Last wheel of the drive that rolls the robot's gripper; it turns slowly, at up to 10 rpm, either way and without end.

It sits on a hollow spindle of 60 mm diameter. Measure from the rear face of the spindle's bearing: the inner ring's face is 65.8 mm across, and the outer ring beside it stands still. An M60 locknut presses our part against that inner ring. A key 4 × 4 × 16 mm stands 1.5 mm out of the spindle.

The driving idler has 18 teeth of module 1.5, 20°, hardened, at a centre distance of 51.75 mm. Its teeth lie between 4 and 18 mm from the bearing face. Peak torque at the spindle is 55 N m. Greased, inside a closed housing. We need 20 a year.

The centre distance gives the tooth count: 2 × 51.75 / 1.5 − 18 = 51. The teeth are 14 mm wide, like the idler's. At 55 N m they carry 1,440 N, which bends the roots with about 170 MPa, so 42CrMo4 with hardened teeth has plenty in hand.

A hub 4 mm long brings the teeth into line with the idler. At 65.4 mm across it touches only the bearing's inner ring, never the one that stands still.

The large bore leaves little metal: 6.4 mm between bore and tooth root, and 4.5 mm over the keyway's corners. The keyway is drawn under a tooth, but that gains nothing: it is as wide as the teeth are apart at that depth, so its corners lie under the gaps on either side. The hob need not be clocked to it.

The hub is thinner still: 2.7 mm, and only 0.8 mm over the keyway's corners. Harden the teeth alone and leave the hub soft, or that skin may crack. The key's flank bears about 100 MPa at the peak.

The blank is turned, broached and hobbed; after hardening, the bore is ground, so the teeth run true on the spindle.

CAD program (FreeCAD, mm):

```python
"""Spindle gear. The bearing face, from which the brief measures, lies at z = -4; the teeth run from z = 0 to 14, toward the locknut."""

import math
import FreeCAD as App
import Part
from FreeCAD import Vector

BACKLASH = 0.15
ROLL_MODULE = 1.5
SPINDLE_TEETH = 51
ROLL_FACE = 14
SPINDLE_D = 60
SPINDLE_KEYWAY = (4, 31.8)


def polar(r, angle):
    return Vector(r * math.cos(math.radians(angle)), r * math.sin(math.radians(angle)), 0)


def teeth(module, count):
    """An involute wheel, 20 degrees, with a tooth on +x."""
    pitch, pressure = module * count / 2, math.radians(20)
    base, root, tip = pitch * math.cos(pressure), pitch - 1.25 * module, pitch + module

    def half(r):
        roll = math.acos(base / r)
        return math.degrees(math.pi / 2 / count - BACKLASH / 2 / pitch + math.tan(pressure) - pressure - math.tan(roll) + roll)

    radii = (root, 0.55 * root + 0.45 * tip, tip)
    edges = []
    for k in range(count):
        middle = 360 * k / count
        rising = [polar(r, middle - half(r)) for r in radii]
        falling = [polar(r, middle + half(r)) for r in reversed(radii)]
        following = polar(root, middle + 360 / count - half(root))
        edges.append(Part.Arc(*rising).toShape())
        edges.append(Part.makeLine(rising[-1], falling[0]))
        edges.append(Part.Arc(*falling).toShape())
        edges.append(Part.makeLine(falling[-1], following))
    return Part.Face(Part.Wire(edges))


def seat(d, face, to):
    """A fitting bore with its lead-in."""
    corners = [
        (0, face),
        (d / 2 + 0.5, face),
        (d / 2, face + math.copysign(0.5, to - face)),
        (d / 2, to),
        (0, to),
        (0, face),
    ]
    profile = Part.Face(Part.makePolygon([Vector(r, 0, z) for r, z in corners]))
    return profile.revolve(Vector(0, 0, 0), Vector(0, 0, 1), 360)


def make_spindle_gear():
    part = teeth(ROLL_MODULE, SPINDLE_TEETH).extrude(Vector(0, 0, ROLL_FACE))
    part = part.fuse(Part.makeCylinder(65.4 / 2, 4, Vector(0, 0, -4))).removeSplitter()
    part = part.cut(seat(SPINDLE_D, -4, ROLL_FACE))
    width, reach = SPINDLE_KEYWAY
    return part.cut(Part.makeBox(reach, width, ROLL_FACE + 4, Vector(0, -width / 2, -4)))


result = make_spindle_gear()
Part.show(result)
```
